Each tail panel of a drone ends at the hinge line of its moving surface, where two thin plastic skins would otherwise flap open. Design the member that closes the panel there and supports the hinges.

- The panel is 560 mm long. Distances aft are from its leading edge.
- There is room from 121 to 126.5 mm aft; the hinge axis lies at 128 mm.
- Inside the skins, less glue, the gap is 13.6 mm at 126 mm aft and widens forward by 0.25 mm per millimetre.
- Four hinges, with leaves 16 mm wide and 0.8 mm thick, lie against the upper skin at 80 and 240 mm each side of the panel's middle, and reach forward across this member.
- If the surface jams, the two middle hinges take 60 N each.
- Damp air; low mass, as it sits far aft.
- Two panels per aircraft, 120 pieces a year.

A long, thin strip that ties two skins together and takes glue well is a job for plywood. It is cut by laser from 3 mm birch. Faces and ends are varnished; the long edges and the notches, which are glued, are sanded free of char and stay bare. The same sheet holds the 60 N hinge loads without inserts.

The strip is 559 mm long and 13.6 mm high, and stands from 123 to 126 mm aft. That height suits the narrower gap at its rear face. At the front face the skins are about 0.4 mm further away on each side, and glue fills that wedge, so the edges can stay square.

Four notches in the upper edge, each 17 mm wide and 0.8 mm deep, take the hinge leaves. The leaves then lie flush under the skin and are bonded to skin and web together, which spreads the load into both. The extra 1 mm of width lets the hinges be lined up before the glue sets.

The model, in CadQuery:

```python
"""Tail web. Closes the panel at the hinge line; each hinge's leaf lies in a notch, bonded to web and skin.

Drawn flat: x along the panel from its middle, y up from its chord plane, z forward from the web's middle plane, which stands 124.5 mm aft of the leading edge."""

import math
import cadquery as cq

BOND = 0.1
RIB = 3
SKIN = 0.75
EDGE = 1.0
LEAF_W = 16
LEAF_T = 0.8
TAIL_HINGES = (-240, -80, 80, 240)
TAIL_CHORD = 180
TAIL_L = 560
TAIL = ((0, 0), (0.01, 1.5), (0.04, 3.1), (0.1, 4.7), (0.19, 5.4), (0.35, 5.4), (0.53, 5.4), (0.58, 5.1), (0.62, 4.67), (0.8, 2.46), (1, 0))
TAIL_WEB_Y = 123


def curve(table, x):
    """The row of a table at x, on curves through its rows that never overshoot them."""
    k = min(max(sum(r[0] <= x for r in table) - 1, 0), len(table) - 2)
    h = table[k + 1][0] - table[k][0]
    t = (x - table[k][0]) / h
    row = []
    for c in range(1, len(table[0])):
        rates = [(table[i + 1][c] - table[i][c]) / (table[i + 1][0] - table[i][0]) for i in (max(k - 1, 0), k, min(k + 1, len(table) - 2))]
        p, q = (2 * a * b / (a + b) if a * b > 0 else 0 for a, b in zip(rates, rates[1:]))
        row.append((1 + 2 * t) * (1 - t) ** 2 * table[k][c] + t * (1 - t) ** 2 * h * p + t * t * (3 - 2 * t) * table[k + 1][c] + t * t * (t - 1) * h * q)
    return row


def by_root(table):
    return [(s**0.5, z) for s, z in table]


def height(table, chord, share):
    """Of a skin's outside above the chord plane."""
    root = max(share, 0) ** 0.5
    return chord * curve(by_root(table), root)[0] / 100 + EDGE * math.tanh(10 * root)


inside = round(height(TAIL, TAIL_CHORD, (TAIL_WEB_Y + RIB) / TAIL_CHORD) - SKIN - BOND, 1)
notches = (
    cq.Workplane("XY")
    .pushPoints([(x, inside) for x in TAIL_HINGES])
    .box(LEAF_W + 1, 2 * LEAF_T, RIB)
)

result = cq.Workplane("XY").box(TAIL_L - 1, 2 * inside, RIB).cut(notches)
```
